Design the upper of two magnetorheological elastomer rings that carry an absorber's moving mass. It is spring, guide and flux path at once.

Height zero is a shoulder of 35.0 mm bore in a fixed steel cylinder. Above it the cylinder's bore is 36.63 mm, up to a rim at 12.7 mm. The moving steel pole is 30.53 mm across, from 5.08 to 10.16 mm. Below the pole is a taped coil, 29.2 mm across, which adhesive must not reach.

The ring goes in dry from the rim. Adhesive is then injected from above, in layers about 0.3 mm thick at pole and bore. Two 1.3 mm leads come up inside the shoulder and must leave past the ring's outside.

Aim at 30 N/mm axially without field, doubling with it; the pole moves ±1 mm and the ring then carries 61 N. It runs at up to about 75 °C. Yearly need: three.

The spring rate and the flux both depend on the wall. I use silicone with 35% iron and 35% oil by volume, at 0.12 MPa in shear, cast cold round a mandrel. With a 3 mm wall, the pole's length gives 2π × 0.12 × 5.08 / ln(18.29/15.29) = 21 N/mm. The ring is 11.43 mm high, and its overhang beside the coil should bring the rest; a test must confirm it. At 1 mm the shear is one third.

Outside, short lands at both ends centre the ring, with a waist 0.25 mm deep between them for adhesive. Four notches, 1 mm wide, admit the needle and let air out. Inside, a land over the pole's lowest 0.9 mm keeps adhesive off the coil; above it is a 0.25 mm relief.

The leads' channel is 3 mm wide. It is 1.5 mm deep at the top and 2.3 mm at the foot, so that the leads pass inside the shoulder. But it cuts through both outer lands: left open, about 1.7 mm² beside the leads at the foot would let adhesive run from the waist to the coil. So I have the foot sealed before the ring goes in. The ring is set in its place on the pole, outside the cylinder. Non-slump addition-cure silicone is spread on the lowest 3 mm of the channel's floor, the leads are pressed down into it, and more is filled in round them, flush with the ring's outside and foot. Once that has cured, pole and ring go in together. The entering end is chamfered 0.3 mm.

CAD program (build123d, mm):

```python
"""Upper pad. Goes in from the rim, round end up. The leads' channel is toward +X."""

from math import hypot
from build123d import *

INCH = 25.4
PAD_D = 1.44 * INCH
PAD_H = 0.45 * INCH
PAD_WALL = 3.0
PAD_BORE = PAD_D - 2 * PAD_WALL
PAD_ROUND = 0.8  # at the end that faces out of the cylinder
PAD_LEAD_IN = 0.3  # at the end that goes in first
PAD_PROUD = 0.05 * INCH  # the upper pad stands this far above its pole
BOND_DEPTH = 0.25  # the waist outside and the relief round the pole, which hold the adhesive; the waist is even
BOND_RAMP = 0.5
OUTER_LAND = 1.3  # at each end of the waist
INNER_LAND = 0.9  # on the pole's inner edge: keeps the adhesive off the coil
FILL_NOTCHES, FILL_NOTCH_D, FILL_NOTCH_H = 4, 1.0, 2.5  # let the needle into the waist and the air out
CHANNEL_W = 3.0  # way for both leads, along the outside of the upper pad; its lowest 3 mm is sealed round them before the pad goes in
CHANNEL_DEPTH = 1.5
CHANNEL_SLANT = 0.8  # it is this much deeper at its foot, so that the leads pass the cylinder's shoulder
POLE_H = 0.2 * INCH
LEAD_D = 1.3


def pad_tube(overhang):
    """Cast MRE tube that reaches past its pole by overhang, beside the coil. The end that stops on the shoulder is at z = 0."""
    outside, inside = PAD_D / 2, PAD_BORE / 2
    waist, relief, dam = outside - BOND_DEPTH, inside + BOND_DEPTH, overhang + INNER_LAND
    with BuildPart() as pad:
        with BuildSketch(Plane.XZ) as section:
            Polygon((inside, 0), (outside, 0), (outside, OUTER_LAND), (waist, OUTER_LAND + BOND_RAMP),
                    (waist, PAD_H - OUTER_LAND - BOND_RAMP), (outside, PAD_H - OUTER_LAND), (outside, PAD_H),
                    (relief, PAD_H), (relief, dam + BOND_DEPTH), (inside, dam), align=None)
            chamfer(section.vertices().group_by(Axis.Y)[0], PAD_LEAD_IN)
            fillet(section.vertices().group_by(Axis.Y)[-1], PAD_ROUND)
        revolve(axis=Axis.Z)
        with BuildSketch(Plane.XY.offset(PAD_H)):
            with PolarLocations(outside, FILL_NOTCHES, start_angle=180 / FILL_NOTCHES):
                Circle(FILL_NOTCH_D / 2)
        extrude(amount=-FILL_NOTCH_H, mode=Mode.SUBTRACT)
    return pad.part


with BuildPart() as pad:
    add(pad_tube(PAD_H - PAD_PROUD - POLE_H))
    with BuildSketch(Plane.XY.offset(PAD_H)):
        with Locations((PAD_D / 2 - CHANNEL_DEPTH, 0)):
            RectangleRounded(2 * PAD_WALL, CHANNEL_W, LEAD_D / 2, align=(Align.MIN, Align.CENTER))
    extrude(amount=hypot(PAD_H, CHANNEL_SLANT), dir=Vector(-CHANNEL_SLANT, 0, -PAD_H).normalized(), mode=Mode.SUBTRACT)

result = pad.part
```
